Please design the moving half of small folding pliers: jaw and finger lever in one piece.

Datum: rivet centre, x to the jaw tips; this jaw lies on the +y side of the shut line y = 0. The rivet has a 3.94 mm shoulder and a 90 degree head, 5.1 mm across, which must end flush. The fixed half fills half of the 4 mm thickness within 6.3 mm of the rivet, and its jaw mirrors yours. Its stop edge runs from the rivet toward (2.1, -7.7). Its arm lies above y = 2.5 behind the rivet, as far back as x = -37.5; from there its root slopes down to (-39.5, -4.6). Dividers stand 4 to 4.1 mm apart.

A coil spring, 3.2 mm outside and 2.4 mm inside, stands on the fixed arm at (-9, 2.7) and opens the jaws; allow it 7 mm when they are shut. When the pliers fold, the lever slides along flat springs at y = -9.8, which must push it nearly shut. Keep it ahead of x = -40.

The tips open at least 8 mm. A 60 N finger pull cuts 1.5 mm² copper wire. Damp use; 100,000 a year.

Jaw teeth, a half-thickness hub and a spring peg in one small piece point to metal injection moulding. It is 420 stainless, reamed to 4 mm for the rivet, hardened to 50 HRC and ground on the jaw.

The lever is 3.8 mm thick, so it clears the dividers. Within 6.3 mm of the rivet it is cut back to 1.87 mm to lap the fixed half. The jaw is 18 mm long, with a flat tip and a toothed hollow for round work. The front edge of its arm meets the stop at 30 degrees, which opens the tips 2 × 18 × sin 15° = 9.3 mm.

The cutting edge lies in the lap, about 5 mm from the rivet. A finger at 30 mm turns 60 N into 360 N, against roughly 300 N for the copper.

The arm runs 38 mm back. Past its knee at (-24, -9) the tail turns in by about 20 degrees, so it meets the flat springs at a slant and slides. Folded, the knee rests on them with the jaws 2 degrees open.

The model, in FreeCAD:

```python
"""Plier lever."""

import FreeCAD as App
import Part
from FreeCAD import Vector
from math import copysign, cos, hypot, radians, sin, sqrt, tan

PLIER_T = 4
HUB_R = 3.9
JAW_OPEN = 30
LAP = PLIER_T / 2
RELIEF_R, LEVER_INSET, LAP_PLAY = 6.3, 0.1, 0.03  # the lever clears the body and its neighbours
JAW_STOP = (8 * cos(radians(90 - JAW_OPEN / 2)), 8 * sin(radians(90 - JAW_OPEN / 2)))
GRIP_FROM, GRIP_TO, JAW_L = 8.3, 14, 18
CUTTER, CUTTER_ANGLE = [(HUB_R, 0), (5.9, -0.35)], 60  # the edges shear past each other in the lap, and hook the wire in
JAW = [(0, 0), *CUTTER, (RELIEF_R - 0.1, 0), (GRIP_FROM, 0), (9, 1.2), (10, 0.7), (11.1, 1.7), (12.2, 0.7), (13.2, 1.2), (GRIP_TO, 0),
       (JAW_L, 0), (JAW_L, 1.5)]
LEVER_HEEL = (1, 5, -30)
COIL_X, LEVER_SEAT = -9, -4.3
LEVER_KNEE, LEVER_TAIL = (-24, -9), [(-38, -3.8), (-38, -1)]  # the tail turns in, to meet the back springs at a slant
PLIER_LEVER = [(0, 0), (-JAW_STOP[0], -JAW_STOP[1]), LEVER_KNEE, *LEVER_TAIL, (LEVER_KNEE[0], -5.6), (-12, LEVER_SEAT),
               (-6.6, LEVER_SEAT), (-5.5, 0)]  # folded, it rests on them with its knee
PLIER_SPRING = dict(wire=0.4, outer=3.2)
RIVET_BORE = 4
RIVET_SINK = 0.6
RIVET_TOP = PLIER_T - LEVER_INSET


def arc_middle(a, b, r):
    """The middle of an arc from a to b; it bulges to the left if the radius is positive."""
    dx, dy = b[0] - a[0], b[1] - a[1]
    chord = hypot(dx, dy)
    rise = copysign(abs(r) - sqrt(max(r**2 - chord**2 / 4, 0)), r)
    return (a[0] + b[0]) / 2 - dy / chord * rise, (a[1] + b[1]) / 2 + dx / chord * rise


def bevel(edge, z, angle, rise):
    """What the wheel takes off left of an edge: all above a slope from z."""
    (x0, y0), (x1, y1) = edge
    dx, dy = x1 - x0, y1 - y0
    length = hypot(dx, dy)
    run = rise / tan(radians(angle))
    profile = [(-0.5, z), (0, z), (run, z + rise), (-0.5, z + rise), (-0.5, z)]
    points = [Vector(x0 - dy / length * u, y0 + dx / length * u, v) for u, v in profile]
    return Part.Face(Part.makePolygon(points)).extrude(Vector(dx, dy, 0))


def peg(at, spring):
    """A spigot that keeps the end of a coil spring in place; it points along y."""
    r = spring["outer"] / 2 - spring["wire"] - 0.15
    x, y, z = at
    return Part.makeCone(r, r - 0.2, 1.8, Vector(x, y - 0.2, z), Vector(0, 1, 0))


def jaw(heel, inset=0):
    """A jaw with flat tip, toothed grip and wire cutter, on its hub."""
    thickness = PLIER_T - 2 * inset
    hub = Part.makeCylinder(HUB_R, thickness, Vector(0, 0, inset))
    points = [Vector(x, y, inset) for x, y in [heel[:2], *JAW]]
    middle = Vector(*arc_middle(JAW[-1], heel[:2], heel[2]), inset)
    back = Part.Arc(points[-1], middle, points[0]).toShape()
    outline = Part.Wire([*Part.makePolygon(points).Edges, back])
    blade = Part.Face(outline).extrude(Vector(0, 0, thickness))
    return blade.fuse(hub).cut(bevel(CUTTER, LAP, CUTTER_ANGLE, LAP))


outline = Part.makePolygon([Vector(x, y, LEVER_INSET) for x, y in [*PLIER_LEVER, PLIER_LEVER[0]]])
lever = Part.Face(outline).extrude(Vector(0, 0, PLIER_T - 2 * LEVER_INSET))
corners = [
    e for e in lever.Edges
    if e.BoundBox.ZLength > 1 and abs(e.CenterOfMass.x + 12) > 0.1  # the seat runs on into the arm without a corner
]
lever = lever.makeFillet(0.5, corners)
lever = lever.fuse(jaw(LEVER_HEEL, LEVER_INSET)).fuse(peg((COIL_X, LEVER_SEAT, LAP), PLIER_SPRING))
lever = lever.cut(Part.makeCylinder(RELIEF_R, LAP + LAP_PLAY))
lever = lever.cut(Part.makeCylinder(RIVET_BORE / 2, PLIER_T))
lever = lever.cut(
    Part.makeCone(RIVET_BORE / 2, RIVET_BORE / 2 + RIVET_SINK, RIVET_SINK, Vector(0, 0, RIVET_TOP - RIVET_SINK))
)

result = lever.removeSplitter()
Part.show(result)
```
